- Insulates one stator tooth and carries its coil: 42 turns of 0.53 mm wire, 200 V, up to about 115 °C.
- Datum: motor axis and middle of the stack; the tooth points along X.
- Tooth 4.4 wide, stack 55.3 long within half a 0.35 sheet. The tooth's foot ends at radius 15.4; the yoke's bore is at radius 25.
- Like coils stand 30° to either side, with a 0.25 film between. A flat film closes each slot, 24.6 from the axis.
- Two bronze pins, 0.8 x 5 with a neck, take the wire's ends at X 24.2, 3.1 either side.
- They enter a circuit board whose near face lies 33.45 from the middle and rests on the bobbins.
- Beyond the stack there is room to radius 26.8.
- 1.2 million a year.

Thin walls leave room for copper, and the part must insulate when hot. It is moulded in flame-retardant PBT with 30% glass, round its two pins; their necks lock them in.

The window is 4.5 x 55.7: 0.05 mm a side on the tooth and 0.2 at each end for the stack's scatter. Half a degree of draft widens it inward. The walls are 0.8 mm at the outer end.

Both cheeks are as wide as the coil may be, 8.0 mm at the inner face and 12.7 at the outer before trimming, so no turn can slip toward the next coil. Two bevels on the outer cheek give the slot films a flat bed.

The pin block rises 1.4 mm past the end. It is cut down by 0.6 round each pin for the wire's wraps, and the middle stays high to carry the board. Material inside the outer cheek is cleared, so that the wire runs free.

The model, in build123d:

```python
"""Bobbin. Its origin is the middle of the stack on the motor's axis; its tooth points along X."""

import math
from build123d import *

DRAFT = 1
SLOTS = 12
SHEET = 0.35
SHEETS = 158
STACK = SHEET * SHEETS  # every stack is pressed, gauged and made up to this height within half a sheet
YOKE_ID = 50
BOND = 0.04
TOOTH_W = 4.4
SHOE_TOP = 15.4
BOBBIN_WALL, BOBBIN_PLAY, BOBBIN_OUT, BOBBIN_END = 0.8, 0.05, 24.2, 4.4
STACK_PLAY = 0.2  # at each end of a bobbin's window, for half a sheet and the moulding's scatter
BOBBIN_IN = SHOE_TOP + BOBBIN_PLAY
PIN_D, PIN_PITCH, PIN_R, PIN_GRIP, PIN_PROUD = 0.8, 6.2, BOBBIN_OUT, 2.8, 0.6
PIN_NECK_D, PIN_NECK_L, PIN_NECK_FROM = 0.55, 0.6, 0.6  # keys the pin into the bobbin that is moulded round it
POST = 2.4
POST_H = 1.4
WRAP_H = 0.6
SEPARATOR_T = 0.25
LINER_T = 0.19
LINER_W = 6
LINER_IN = math.sqrt((YOKE_ID - BOND) ** 2 - LINER_W ** 2) / 2 - LINER_T
BOARD_T = 1.6
BASE = (Align.CENTER, Align.CENTER, Align.MIN)


def lean(height, degrees=DRAFT):
    """How far a drafted wall moves over its height."""
    return height * math.tan(math.radians(degrees))


def on_tooth(radius):
    """A plane across a tooth that points along X: its X runs across the tooth, its Y along the stack."""
    return Plane.YZ.offset(radius)


def coil_width(radius):
    """What a coil and its bobbin's cheeks may fill between two separators."""
    return 2 * (lean(radius, 180 / SLOTS) - SEPARATOR_T / 2 - 0.03)


WINDOW = (TOOTH_W + 2 * BOBBIN_PLAY, STACK + 2 * STACK_PLAY)
BARREL = (WINDOW[0] + 2 * BOBBIN_WALL, WINDOW[1] + 2 * BOBBIN_WALL)
BOBBIN_L = STACK + 2 * BOBBIN_END


def bobbin_window():
    with BuildPart() as window:
        with BuildSketch(on_tooth(BOBBIN_OUT)):
            Rectangle(*WINDOW)
        extrude(amount=BOBBIN_IN - BOBBIN_OUT, taper=-0.5)
    return window.part


def bobbin_pins():
    """The two pins as they stand in the bobbin's mould."""
    pin = make_coil_pin()
    with BuildPart() as pins:
        with Locations(*[(PIN_R, side * PIN_PITCH / 2, BOBBIN_L / 2 + POST_H - PIN_GRIP) for side in (-1, 1)]):
            add(pin)
    return pins.part


def make_coil_pin():
    with BuildPart() as pin:
        Cylinder(PIN_D / 2, PIN_GRIP + BOARD_T + PIN_PROUD, align=BASE)
        with BuildSketch(Plane.XZ):
            with Locations((PIN_NECK_D / 2, PIN_NECK_FROM)):
                Rectangle(PIN_D, PIN_NECK_L, align=Align.MIN)
        revolve(axis=Axis.Z, mode=Mode.SUBTRACT)
    return pin.part


with BuildPart() as bobbin:
    with BuildSketch(on_tooth(BOBBIN_IN)):
        RectangleRounded(*BARREL, 1)
    extrude(amount=BOBBIN_OUT - BOBBIN_IN)
    for cheek in (BOBBIN_IN, BOBBIN_OUT - BOBBIN_WALL):  # both cheeks are as wide as the coil
        for radius in (cheek, cheek + BOBBIN_WALL):
            with BuildSketch(on_tooth(radius)):
                RectangleRounded(coil_width(radius), BOBBIN_L, 1)
        loft(ruled=True)
    with BuildSketch():  # the slot liners lie on two bevels of the outer cheek
        RegularPolygon(LINER_IN - BOND / 2, SLOTS, major_radius=False)
    extrude(amount=BOBBIN_L, both=True, mode=Mode.INTERSECT)
    with Locations((PIN_R, 0, BOBBIN_L / 2 + POST_H - PIN_GRIP / 2 - 0.3)):  # holds the pins and carries the connection board
        Box(POST, PIN_PITCH + POST, PIN_GRIP + 0.6)
    with Locations(*[(PIN_R, side * PIN_PITCH / 2, BOBBIN_L / 2 + POST_H) for side in (-1, 1)]):  # room for the wire's wraps
        Box(POST, POST, 2 * WRAP_H, mode=Mode.SUBTRACT)
    with Locations((BOBBIN_OUT - BOBBIN_WALL, 0, BOBBIN_L / 2)):  # the wire's way stays clear
        Box(POST, coil_width(BOBBIN_OUT), PIN_GRIP, align=(Align.MAX, Align.CENTER, Align.MAX), mode=Mode.SUBTRACT)
    add(bobbin_window(), mode=Mode.SUBTRACT)
    add(bobbin_pins(), mode=Mode.SUBTRACT)

result = bobbin.part
```
